Background: the coils of an oil transformer are squeezed between steel yoke clamps. Small blocks carry this force from the clamps to the insulating rings on the coil ends, and keep the earthed steel away from the windings.

- Quantity: 24 per transformer, 4,800 a year.
- Gap to fill, from ring to clamp flange: 30 mm.
- Clamp flange: 63.5 to 108 mm from the core's middle plane.
- Along the core, measured from the limb's axis: the ring has an opening for leads up to 30.5 mm, and a slot for a 10 kV lead from 80 mm. Stay between them.
- Oil holes: the ring has eight of 12 mm, 97 mm from the limb's axis and 45° apart, the first on the line straight across the core. They feed the cooling duct between the windings and must stay open.
- Load: four M12 tie rods at 50 kN proof load press 12 blocks, so 4 x 50 / 12 = 17 kN each on average.
- Surroundings: mineral oil at up to about 80 °C.

With 4,800 a year and only flat faces to meet, a sawn block is enough: 44 x 30 mm and 30 mm high, with one corner cut off.

Densified wood insulates in oil and is strong in compression. The flange covers 42 x 30 mm of the block, less the cut corner: 1,260 - 15 x 15 / 2 = 1,147 mm². The average load gives 17,000 / 1,147 = 15 MPa.

The 44 mm length lies across the core, from 66 to 110 mm off its middle plane. That uses nearly the whole flange, and ends 2 mm past its edge. Its inner end starts 2.5 mm outside the flange's back.

Along the core the block takes 30 of the 49.5 mm available. Centred 55 mm from the limb's axis, it stands 9.5 mm from the lead opening and 10 mm from the slot of the 10 kV lead.

With all its corners, the block would cover about half of an oil hole, whose centre is 68.6 mm from the core's middle plane and 68.6 mm along the core from the limb's axis. So the upright corner over this hole is sawn off at 45°, 15 mm along each side, which clears the hole by 1.8 mm. All 24 blocks stay alike: turned over, the same block fits the opposite hand.

The model, in FreeCAD:

```python
"""Press block, with one corner cut off to clear an oil hole.

x runs across the core, away from its middle plane, y along it, away from
the limb's axis, and z from the ring to the clamp.
The origin is the middle of the face on the ring, before the cut: 88 mm from
the core's middle plane and 55 mm along the core from the limb's axis.
"""

import FreeCAD as App
import Part
from FreeCAD import Vector

BLOCK_H = 30
LENGTH = 44
WIDTH = 30
CORNER = 15  # sawn off along each side, over the oil hole

x, y = LENGTH / 2, WIDTH / 2
outline = [(-x, -y), (x, -y), (x, y), (CORNER - x, y), (-x, y - CORNER)]
points = [Vector(u, v, 0) for u, v in outline]
result = Part.Face(Part.makePolygon(points + points[:1])).extrude(Vector(0, 0, BLOCK_H))
Part.show(result)
```
